The drone's lower motors hang inside a guard, and their propellers turn below it. This part carries the propeller out to where it can turn freely. Measure from the floor of the seat in the motor's crown. The seat is 30 mm in bore and 2.5 mm deep, with four M3 threads on a 24 mm circle, whose button heads are 5.7 mm across. The guard ends 25 mm out and has a 62 mm opening. The propeller has a 4 mm bore and two M3 screw holes 12 mm apart. Its blade roots may stand 3 mm proud toward the guard, and must still clear it by 5 mm. It pushes with up to 47 N and takes 1.4 N m at 4,500 rpm, outdoors. There are five to a craft, so 500 a year.

At 4,500 rpm the propeller has to run true, so seat, waist and pilot are turned from 6061 bar. The flange is 29.95 mm for the 30 mm seat, and the pilot 3.98 mm for the 4 mm bore.

The propeller's seat is 35.5 mm out, 10.5 mm past the guard; a proud blade root still clears by 7.5 mm.

The waist is 14 mm. That is too thin for the propeller's screws, whose threads reach a radius of 7.5 mm, so the last 11 mm widen to 17 mm. More would get in the way: the flange screws' heads begin at a radius of 9.15 mm and must pass this head.

The threads are 8 mm deep, and their two screws take the torque as 1,400 / 12 = 117 N each. Behind them the stub is bored 10 mm wide to 23.5 mm deep. That leaves a 2 mm wall and takes weight off the shaft's end.

CAD program (FreeCAD, mm):

```python
"""Long propeller stub."""

import math
import FreeCAD as App
import Part
from FreeCAD import Vector

PITCH = {3: 0.5, 4: 0.7, 5: 0.8}
CLEAR = {2.2: 2.6, 2.9: 3.3, 3: 3.4, 3.5: 3.9, 4: 4.5, 5: 5.5}
EDGE_BREAK = 0.3
STUB_FLANGE_D = 30
STUB_FLANGE_T = 2.5
STUB_BOLT_R = 12
STUB_THREAD = 8
STUB_PLAY = 0.05
PROP_PILOT_D, PROP_PILOT_H, PROP_BOLT_R = 3.98, 2, 6  # stock 18 to 22 inch carbon propellers: 4 bore, two M3 at 12
STUB_D, STUB_WAIST_D = 17, 14  # the seat is wider than the waist, for the two screws
LONG_STUB_H = 33  # the lower one reaches out of the cage, and seats its propeller 10.5 below the ribs
STUB_HEAD_L, STUB_BORE = 11, 10  # hollow behind its threads
Z = Vector(0, 0, 1)


def polar(r, angle, z=0):
    return Vector(r * math.cos(math.radians(angle)), r * math.sin(math.radians(angle)), z)


def hole(shape, at, way, d, depth):
    return shape.cut(Part.makeCylinder(d / 2, depth, at, way))


def tapped(shape, at, way, d, depth):
    """A blind thread, with its core drilled three pitches deeper."""
    shape = hole(shape, at, way, d, depth)
    return hole(shape, at, way, d - PITCH[d], depth + 3 * PITCH[d])


def turned(profile):
    """A solid of revolution about Z from (radius, height) points."""
    points = [Vector(r, 0, z) for r, z in profile]
    face = Part.Face(Part.makePolygon(points + points[:1]))
    return face.revolve(Vector(0, 0, 0), Z, 360)


STUB_BOLTS = [polar(STUB_BOLT_R, 90 * k) for k in range(4)]
PROP_BOLTS = [polar(PROP_BOLT_R, 45 + 180 * k) for k in range(2)]


def propeller_stub(high, waist):
    """The flange is centred in the bell's crown. A propeller is centred on the pilot, and held and driven by two screws."""
    flange, top, pilot = (STUB_FLANGE_D - STUB_PLAY) / 2, STUB_FLANGE_T + high, PROP_PILOT_D / 2
    stub = turned([(0, 0), (flange - EDGE_BREAK, 0), (flange, EDGE_BREAK), (flange, STUB_FLANGE_T), (waist / 2, STUB_FLANGE_T),
                   (waist / 2, top - STUB_HEAD_L), (STUB_D / 2, top - STUB_HEAD_L), (STUB_D / 2, top), (pilot, top),
                   (pilot, top + PROP_PILOT_H - EDGE_BREAK), (pilot - EDGE_BREAK, top + PROP_PILOT_H), (0, top + PROP_PILOT_H)])
    stub = hole(stub, Vector(0, 0, 0), Z, STUB_BORE, top - STUB_HEAD_L - 1)
    for at in STUB_BOLTS:
        stub = hole(stub, at, Z, CLEAR[3], STUB_FLANGE_T)
    for at in PROP_BOLTS:
        stub = tapped(stub, at + Vector(0, 0, top), Vector(0, 0, -1), 3, STUB_THREAD)
    return stub


result = propeller_stub(LONG_STUB_H, STUB_WAIST_D)
Part.show(result)
```
